This part is the front of a pair of welding glasses and carries everything else. Datum: centre of the cover plate's front face; x sideways, y rearward, z up.

- Hold a 108 x 51 x 1 mm cover plate and, behind it, a 108 x 51 x 7 mm cartridge. Both come out rearward without tools.
- Leave free the cartridge's 90 x 34 mm view, centred at z -5.5, and its light openings, up to z 22.8.
- Temples: upright axes at x ±71, y 11.7. Each has two lugs of 2.5 mm radius with 2.1 mm holes, filling z 14.2 to 16.6 and the same below. Each must hold its angle. The temple's front wall, 4.3 mm behind the axis, stops it when it points straight back.
- Nose rest: soft sockets 3.4 x 1.3 mm, 6.5 mm deep, at x ±13.3, y 9.2, z -26.8.
- Close the gap to brow and cheeks.
- Loads: 100 N rearward on the plate for 10 s; 30 N rearward on a temple.
- Welding spatter.
- At most 175 x 70 mm; 100,000 a year.

Sparks call for flame-retardant ABS, and the volume for injection moulding, pulled front to back with 1.8 mm walls and 1 degree of draft.

The 103.5 x 46 mm window leaves a lip 2.25 to 2.5 mm wide in front of the plate. End fences leave 0.25 mm a side. Behind the cartridge, two ledges overlap its lower edge by 1.2 mm and two barbs its upper edge by 0.7 mm. Each is 12 mm wide, so 25 N on a barb gives 3 MPa. The brow flexes to free the barbs. Steel for the hook faces draws down through two slots in the bottom wall, and rims round the slots shut out light.

Each lug gets a fork: a 1.6 mm cheek and a 4 mm boss with a 1.6 mm pilot hole. A 2 mm screw draws the fork onto the lug for friction.

Pegs of 3.8 x 1.7 mm stretch the sockets by 0.4 mm, and small barbs hold them. The skirt drops towards the cheeks and is notched for the nose.

The part in CadQuery (millimetres):

```python
"""Front frame. Here y counts from its front face, 1.8 mm ahead of the cover plate's front face; x and z are the brief's."""

from math import cos, radians, tan
import cadquery as cq

DRAFT = 1
SLOPE = tan(radians(DRAFT))
CASE_W = 108
CASE_H = 51
CASE_T = 7
COVER_T = 1
WALL, POCKET_PLAY = 1.8, 0.25
FRONT_Z = CASE_H / 2 + POCKET_PLAY + WALL
FRONT_X, SIDE_X, SIDE_Z, WING_ANGLE = 60, 75.5, 18, 31
BROW_R, SIDE_R, EDGE_R = 7, 2.5, 0.8
BROW_X, BROW_Y, CORNER_X, CORNER_Y = 62, 13, 69.6, 17.8
WINDOW_W, WINDOW_H, WINDOW_R = 103.5, 46, 2.5
SKIRT_X, SKIRT_Y, SKIRT_DROP, SKIRT_BLUNT = 56, 21.5, 7, 0.7
NOTCH_X, NOTCH_Y, NOTCH_FLARE = 17, 11, 6
FENCE_T, FENCE_H = 0.9, 3
HOOK_X, HOOK_W, HOOK_PLAY = 33, 12, 0.1  # a barb under the brow and a ledge on the bottom wall, on each side
BARB_BITE, BARB_LAND, LEDGE_BITE, LEDGE_T = 0.7, 0.5, 1.2, 2
RIM_W = 3  # the cartridge stands on this rim, and shuts against light the slot that the hooks' steel draws through
PEG_X, PEG_W, PEG_T, PEG_L, PEG_BARB = 13.3, 3.8, 1.7, 6, 0.15
PEG_Z = -(FRONT_Z + NOTCH_Y * SLOPE - WALL / 2)
FENCE_X = CASE_W / 2 + POCKET_PLAY
CASE_Y = WALL + COVER_T
HOOK_Y = CASE_Y + CASE_T + HOOK_PLAY
MID_Z = FRONT_Z + SKIRT_Y * SLOPE + SKIRT_DROP - SKIRT_BLUNT  # above the floor
HINGE_X, HINGE_Y, ACCESS_D = 71, 13.5, 3.5
LUG_T = 2.4
LUG_Z = 14.2
CHEEK_T, BOSS_H = 1.6, 4  # the fork round each lug: under the screw's head, and round its thread
KNUCKLE_R, KNUCKLE_BACK = 2.8, 3.7  # inward and rearward of the axis
PILOT_D, CLEAR_D = 1.6, 2.1
SEAT_Z = LUG_Z + LUG_T + CHEEK_T
SCREW_PLACES = [(HINGE_X, HINGE_Y), (-HINGE_X, HINGE_Y)]


def depth(y, x=0, z=0):
    """The upright sketch plane at y, facing forward."""
    return cq.Workplane("XZ", origin=(x, y, z))


def both_sides(points):
    return [*points, *((-x, y) for x, y in reversed(points))]


def prism(points, z0=-60, z1=60):
    """A plan outline, standing from z0 to z1."""
    return cq.Workplane("XY", origin=(0, 0, z0)).polyline(points).close().extrude(z1 - z0)


def frame_outline(y, inset, drop=0):
    grow = y * SLOPE - inset
    points = both_sides([(FRONT_X, -FRONT_Z - drop), (SIDE_X, -SIDE_Z), (SIDE_X, SIDE_Z), (FRONT_X, FRONT_Z)])
    points = [cq.Vector(x, y, z) for x, z in points]
    corners = []
    for i, point in enumerate(points):  # each side moves out by grow
        before = (point - points[i - 1]).normalized()
        after = (points[(i + 1) % len(points)] - point).normalized()
        corners.append(point + (before - after) * (grow / before.cross(after).Length))
    outline = cq.Face.makeFromWires(cq.Wire.makePolygon(corners, close=True))
    outline = outline.fillet2D(BROW_R + grow, [v for v in outline.Vertices() if abs(v.X) < BROW_X])
    outline = outline.fillet2D(SIDE_R + grow, [v for v in outline.Vertices() if abs(v.X) > BROW_X + BROW_R])
    return outline.outerWire()


def frame_body(inset=0, front=0):
    """The solid front with its swept wings and flared skirt; with an inset, the room inside it."""
    outline = frame_outline(NOTCH_Y, inset)
    body = depth(NOTCH_Y).add(outline).toPending().extrude(NOTCH_Y + 1, taper=DRAFT)
    skirt = cq.Solid.makeLoft([outline, frame_outline(SKIRT_Y, inset, SKIRT_DROP)], True)
    wing = radians(WING_ANGLE)
    knee = FRONT_X + (front - inset / cos(wing)) / tan(wing)
    plan = prism(both_sides([(knee, front), (knee + 40 / tan(wing), front + 40)])).edges("|Z and <Y").fillet(3)
    return body.union(cq.Workplane(obj=skirt)).intersect(plan)


def before_rim():
    """All that lies in front of the frame's rear edge: the brow above, the notched skirt below."""
    corner = [(120, -30), (120, CORNER_Y), (CORNER_X, CORNER_Y)]
    brow = prism(both_sides([*corner, (BROW_X, BROW_Y)]), 0, 80)
    skirt = prism(
        both_sides([*corner, (SKIRT_X, SKIRT_Y), (NOTCH_X + NOTCH_FLARE, SKIRT_Y), (NOTCH_X, NOTCH_Y)]),
        -MID_Z,  # blunts the skirt's edge at the cheeks
        0,
    )
    return brow.union(skirt)


def hooks():
    """The right barb and ledge. The brow is the barb's spring: 12 N from a thumb at its middle lift both barbs clear."""
    edge = CASE_H / 2
    barb = (
        cq.Workplane("YZ", origin=(HOOK_X, 0, 0))
        .polyline([(HOOK_Y, FRONT_Z), (HOOK_Y, edge - BARB_BITE), (HOOK_Y + BARB_LAND, edge - BARB_BITE),
                   (BROW_Y, FRONT_Z - WALL + BROW_Y * SLOPE), (BROW_Y, FRONT_Z)])
        .close()
        .extrude(HOOK_W / 2, both=True)
    )
    ledge = (
        cq.Workplane("YZ", origin=(HOOK_X, 0, 0))
        .polyline([(HOOK_Y, -FRONT_Z - WALL), (HOOK_Y + 2 * LEDGE_T, -FRONT_Z - WALL),
                   (HOOK_Y + LEDGE_T, LEDGE_BITE - edge), (HOOK_Y, LEDGE_BITE - edge)])
        .close()
        .extrude(HOOK_W / 2, both=True)
    )
    rim = (  # rim of the slot
        cq.Workplane("YZ", origin=(HOOK_X, 0, 0))
        .polyline([(WALL, -FRONT_Z), (NOTCH_Y, -FRONT_Z),
                   (NOTCH_Y, -edge - (NOTCH_Y - WALL) * SLOPE / 2), (WALL, -edge)])
        .close()
        .extrude(HOOK_W / 2 + RIM_W, both=True)
    )
    return barb.union(ledge).union(rim)


def hook_slot():
    """The way, down through the bottom wall, of the steel that forms the faces of the right barb and ledge."""
    x0, x1 = HOOK_X - HOOK_W / 2, HOOK_X + HOOK_W / 2
    return prism([(x0, WALL), (x1, WALL), (x1, HOOK_Y), (x0, HOOK_Y)], z1=0)


def hinge_fork():
    """The upper right fork, run out to the walls: cheek, slot for the temple's lug, and screw boss."""
    back = HINGE_Y + KNUCKLE_BACK
    spread = 2 * back * SLOPE
    fork = (
        depth(back, HINGE_X + KNUCKLE_R, LUG_Z + BOSS_H)
        .rect(4 * KNUCKLE_R, 4 * BOSS_H)
        .workplane(offset=back)
        .rect(4 * KNUCKLE_R + spread, 4 * BOSS_H + spread)
        .loft(ruled=True)
        .edges(">Y")
        .edges("<X")
        .fillet(KNUCKLE_R)
    )
    slot = (  # as wide as the lug at the screw, tighter ahead of it
        depth(back, HINGE_X, LUG_Z + LUG_T / 2)
        .rect(40, LUG_T + KNUCKLE_BACK * SLOPE)
        .extrude(back, taper=DRAFT / 2)
    )
    return fork.cut(slot)


def hinge_holes():
    """Recesses for the upper screws' heads, clearance holes in the cheeks and pilot holes in the bosses."""
    holes = cq.Workplane("XY")
    for d, z in ((ACCESS_D, SEAT_Z), (CLEAR_D, LUG_Z + LUG_T / 2), (PILOT_D, LUG_Z - BOSS_H - 0.2)):
        holes = holes.union(
            cq.Workplane("XY", origin=(0, 0, z)).pushPoints(SCREW_PLACES).circle(d / 2).extrude(60 - z)
        )
    return holes


# inside the shell
fittings = (  # end fence of the pocket
    cq.Workplane("XY")
    .box(FENCE_T, WALL / 2 + FENCE_H, 2 * FRONT_Z, centered=(False, False, True))
    .translate((FENCE_X, WALL / 2, 0))
)
fork = hinge_fork()
fittings = fittings.union(hooks()).union(fork).union(fork.mirror("XY"))
fittings = fittings.union(fittings.mirror("YZ")).intersect(frame_body(WALL / 2, WALL / 2))

# the shell, its front rounded all round the border but not at the knees of the wings
frame = (
    frame_body()
    .faces()
    .filter(lambda f: f.normalAt().y < -0.8 and f.Center().y < NOTCH_Y)
    .edges()
    .filter(lambda e: e.BoundingBox().xlen > 0.1 or abs(e.Center().x) > BROW_X)
    .fillet(EDGE_R)
)
frame = frame.cut(frame_body(WALL, WALL)).intersect(before_rim()).union(fittings)

window = cq.Sketch().rect(WINDOW_W, WINDOW_H).vertices().fillet(WINDOW_R)
frame = frame.cut(depth(WALL).placeSketch(window).extrude(WALL + 1, taper=-10))

# barbed pegs for the nose rest
peg = (
    cq.Workplane("ZX", origin=(PEG_X, NOTCH_Y, PEG_Z))
    .placeSketch(cq.Sketch().rect(PEG_T, PEG_W).vertices().fillet(0.4))
    .extrude(PEG_L, taper=DRAFT)
)
barb = both_sides([(PEG_W / 2 - 0.3, -3), (PEG_W / 2 + PEG_BARB, -2.5), (PEG_W / 2 - 0.3, -0.5)])
peg = peg.union(prism(barb, -0.5, 0.5).translate((PEG_X, NOTCH_Y + PEG_L, PEG_Z)))
frame = frame.union(peg).union(peg.mirror("YZ"))

holes = hinge_holes()
frame = frame.cut(holes).cut(holes.mirror("XY"))
frame = frame.cut(hook_slot()).cut(hook_slot().mirror("YZ"))

result = frame
```
